Strips of steel staples, 117.6 mm long and up to 22 mm high, stand stacked in a magazine pocket from x 125 to 247.5, and this part keeps their rear ends from falling out of the open side. On that side it screws to a spacer that reaches from x 247.5 to 281, with M4 threads at x 275.5, z 91.8, 162.3, 232.8 and 303.3 (x rearward, z up from the nose tip). A follower's body up to x 229 slides past it and parks with its foot at z 360, under which a hand loads new strips over this part's top; below, a rail ends at z 49.5 and rises higher behind x 281.5. The yearly need is 200.

For a hand to load a 22 mm strip under the parked follower, the guide must end below z 338. I stop it at z 334, which leaves a 26 mm opening.

It reaches forward to x 232. A strip pushed fully to the front ends at x 242.6, so at least 10.6 mm of it stays covered, while the follower's body keeps 3 mm of room. The open middle also shows how many strips are left.

A flat plate is enough, since the strips only lean on it. I cut it by laser from 1.2 mm stainless 304, which steel staples don't wear through as they would a coating, and which needs no finish beyond brushing.

The top inner corner has a 15 mm radius and all edges are deburred, because the loading hand passes there. The foot at z 51.5 stays 2 mm above the rail.

CAD program (FreeCAD, mm):

```python
"""Rear guide. It lies flat: its x is the brief's x, its y is the brief's z, and its face at z = 0 is the one towards the strips."""

import FreeCAD as App
import Part
from FreeCAD import Vector

CLEARANCE = {2: 2.4, 2.5: 2.9, 3: 3.4, 4: 4.5, 6: 6.6}
MAG_X1 = 281
GUIDE_T, GUIDE_Z0, GUIDE_TOP, WINDOW_XS, GUIDE_R = 1.2, 51.5, 334, (139, 232), 15
GUIDE_XS, GUIDE_ZS = (114.5, 275.5), [91.8 + 70.5 * k for k in range(4)]

GUIDE_SPOTS = [[(x, z) for z in GUIDE_ZS] for x in GUIDE_XS]
outer = MAG_X1 - 0.5
inner = WINDOW_XS[1]
spots = GUIDE_SPOTS[1]

sheet = Part.makeBox(outer - inner, GUIDE_TOP - GUIDE_Z0, GUIDE_T, Vector(inner, GUIDE_Z0, 0))
for x, y, radius in [(inner, GUIDE_Z0, 1), (inner, GUIDE_TOP, GUIDE_R), (outer, GUIDE_TOP, 1.5)]:
    middle = Vector(x, y, GUIDE_T / 2)
    corner = [e for e in sheet.Edges if e.CenterOfMass.distanceToPoint(middle) < 0.01]
    sheet = sheet.makeFillet(radius, corner)

holes = [Part.makeCylinder(CLEARANCE[4] / 2, GUIDE_T, Vector(x, y, 0)) for x, y in spots]
sheet = sheet.cut(holes)

result = sheet
Part.show(result)
```
